A welding fixture's backbone, a 100 mm square tube, runs 250 mm beside the axis that the fixture turns about, and at the tail end this part links the tube to the shaft on that axis. The shaft's flange is 130 mm across with a 42 mm bore, four M12 threads on a 100 mm circle at 45° to the line toward the tube, and two 10 mm dowels on the same circle, square to that line, standing 15 mm out. The shaft runs in a self-aligning bearing, whose middle lies 114 mm from the flange's face on this part. The part carries 2.2 kN from any side as the fixture turns, and 500 A of weld current passes into the shaft through it; 40 a year.

The link is one flat S235 plate, cut by laser: two round ends joined by their tangents. The tube's end takes an 80 mm radius. The tube's rounded corners reach about 67 mm from its middle, so 13 mm are left for the weld. The shaft's end has a 73 mm radius, 8 mm more than the flange.

The plate is 20 mm thick and so takes the dowels' full 15 mm. Load asks for little: in the plate's plane, 2,200 × 250 over a 160 × 20 mm section is about 6 MPa. The bearing stands 124 mm from the plate's mid-thickness, so a load along the link also bends the plate across its thickness: 2,200 × 124 over a section 150 mm wide and 20 mm thick is about 27 MPa, against a yield of 225 MPa.

Holes of 13.5 mm pass the M12 screws, and a 42 mm hole continues the shaft's bore. Holes are drilled through a jig, and the two for the dowels reamed, after the plate is welded to the tube, since the weld would move them. The face on the shaft stays unpainted, because the current crosses there.

CAD program (CadQuery, mm):

```python
"""Crank. Its face on the tail shaft stays bare, for the weld current."""

import math
import cadquery as cq

CLEAR = {3: 3.4, 4: 4.5, 5: 5.5, 6: 6.6, 8: 9, 10: 11, 12: 13.5, 16: 17.5, 20: 22}  # clearance hole of each thread
DOWEL = (10, 30)
TAIL_SHAFT_BORE = 42
TAIL_FLANGE = (130, 15)
TAIL_PCD = 100
SPINE = 100
SPINE_OUT = 250
CRANK_THICK = 20


def link_outline(a, ra, b, rb):
    """A closed outline round two discs (x, radius), joined by their common tangents."""
    s = (ra - rb) / (b - a)
    c = math.sqrt(1 - s * s)
    return (
        cq.Workplane("XY")
        .moveTo(a + ra * s, -ra * c)
        .lineTo(b + rb * s, -rb * c)
        .threePointArc((b + rb, 0), (b + rb * s, rb * c))
        .lineTo(a + ra * s, ra * c)
        .threePointArc((a - ra, 0), (a + ra * s, -ra * c))
        .close()
    )


crank = (
    link_outline(0, TAIL_FLANGE[0] / 2 + 8, SPINE_OUT, 0.8 * SPINE)
    .extrude(CRANK_THICK)
    .faces(">Z")
    .workplane(origin=(0, 0, CRANK_THICK))
    .hole(TAIL_SHAFT_BORE)
    .polarArray(TAIL_PCD / 2, 45, 360, 4)
    .hole(CLEAR[12])
    .polarArray(TAIL_PCD / 2, 90, 360, 2)
    .hole(DOWEL[0])
)

result = crank
```
